- Stops an encoder's housing from turning while the motor's shaft carries it. It must follow the shaft's small movements: about 0.1 mm along the axis, plus run-out.
- Datum: the bracket's flat floor and the shaft axis.
- Bracket: two M3 threads on a 60 mm circle, left and right. The floor is open inside 43 mm diameter.
- Encoder: flat hub end, 27 mm across with a 17 mm opening, facing the floor. Two M2 threads on a 23 mm circle, above and below.
- The encoder must turn by 10° each way for phasing, then be locked from the rear.
- A cover gasket begins at 68 mm diameter.
- Turning load: only the drag and inertia of small bearings, but any twist is an angle error.
- Warm, with some condensation. 3,000 a year.

The part must be stiff in its own plane and soft across it, which is what a thin flat plate does. It is laser-cut from 0.3 mm spring strip in stainless 301, and needs no bends.

A slender ring, 36 mm in mean diameter and 2.5 mm wide, hangs over the bracket's 43 mm opening. Two lugs hold the encoder's hub, and two wings at right angles to them hold the bracket. Each quarter of the ring is then a leaf about 21 mm long. At 0.1 mm of travel it sees 3 × 190,000 × 0.3 × 0.1 / 21² = 39 MPa, far below what spring steel bears.

The wings have curved slots, 3.4 mm wide, that let the M3 screws move 10 degrees each way. The wings are 7 mm wide and end at 67 mm diameter, just inside the gasket. Rounded corners of 1 mm ease the roots of the lugs and wings.

CAD program (CadQuery, mm):

```python
"""Encoder mount. The spring plate: stiff against turning (about 1000 N m/rad), but it follows the shaft's run-out and growth."""

import math
import cadquery as cq

CLEAR = {2: 2.4, 3: 3.4, 4: 4.5}  # ISO 273 medium
MOUNT_T, MOUNT_RING_D, MOUNT_RING_W, MOUNT_LUG_W, MOUNT_WING_W, MOUNT_R = 0.3, 36, 2.5, 5, 7, 1
MOUNT_PCD = 60
MOUNT_TRIM = 10
HUB_PCD = 23


def polar(radius, degrees):
    return radius * math.cos(math.radians(degrees)), radius * math.sin(math.radians(degrees))


def circle_of(pcd, count, start=0):
    return [polar(pcd / 2, start + 360 * k / count) for k in range(count)]


HUB_HOLES = circle_of(HUB_PCD, 2, 90)


def arc_slots(width):
    """Two opposite round-ended slots that follow the mount's pitch circle."""
    radius = MOUNT_PCD / 2
    low, high = radius - width / 2, radius + width / 2
    slots = cq.Workplane("XY")
    for middle in (0, 180):
        start, end = middle - MOUNT_TRIM, middle + MOUNT_TRIM
        (sx, sy), (sdx, sdy) = polar(radius, start), polar(width / 2, start - 90)
        (ex, ey), (edx, edy) = polar(radius, end), polar(width / 2, end + 90)
        slots = (
            slots.moveTo(*polar(high, start))
            .threePointArc(polar(high, middle), polar(high, end))
            .threePointArc((ex + edx, ey + edy), polar(low, end))
            .threePointArc(polar(low, middle), polar(low, start))
            .threePointArc((sx + sdx, sy + sdy), polar(high, start))
            .close()
        )
    return slots.extrude(MOUNT_T)


def mount_plate():
    """A slender ring with two lugs for the encoder's hub and, square to them, two slotted wings for the bracket."""
    outer, inner = (MOUNT_RING_D + MOUNT_RING_W) / 2, (MOUNT_RING_D - MOUNT_RING_W) / 2
    lug_ends = cq.Workplane("XY").pushPoints(HUB_HOLES).circle(MOUNT_LUG_W / 2).extrude(MOUNT_T)
    lugs = (
        cq.Workplane("XY")
        .pushPoints(circle_of((HUB_PCD + MOUNT_RING_D) / 2, 2, 90))
        .rect(MOUNT_LUG_W, (MOUNT_RING_D - HUB_PCD) / 2)
        .extrude(MOUNT_T)
    )
    plate = (
        cq.Workplane("XY")
        .circle(outer)
        .extrude(MOUNT_T)
        .union(cq.Workplane("XY").rect(MOUNT_PCD, MOUNT_LUG_W).extrude(MOUNT_T))
        .union(arc_slots(MOUNT_WING_W))
        .cut(cq.Workplane("XY").circle(inner).extrude(MOUNT_T))
        .union(lugs)
        .union(lug_ends)
    )

    def is_root(edge):
        c = edge.Center()
        return abs(min(abs(c.x), abs(c.y)) - MOUNT_LUG_W / 2) < 0.01 and math.hypot(c.x, c.y) > inner - 1

    return (
        plate.edges("|Z")
        .filter(is_root)
        .fillet(MOUNT_R)
        .cut(arc_slots(CLEAR[3]))
        .cut(cq.Workplane("XY").pushPoints(HUB_HOLES).circle(CLEAR[2] / 2).extrude(MOUNT_T))
    )


result = mount_plate()
```
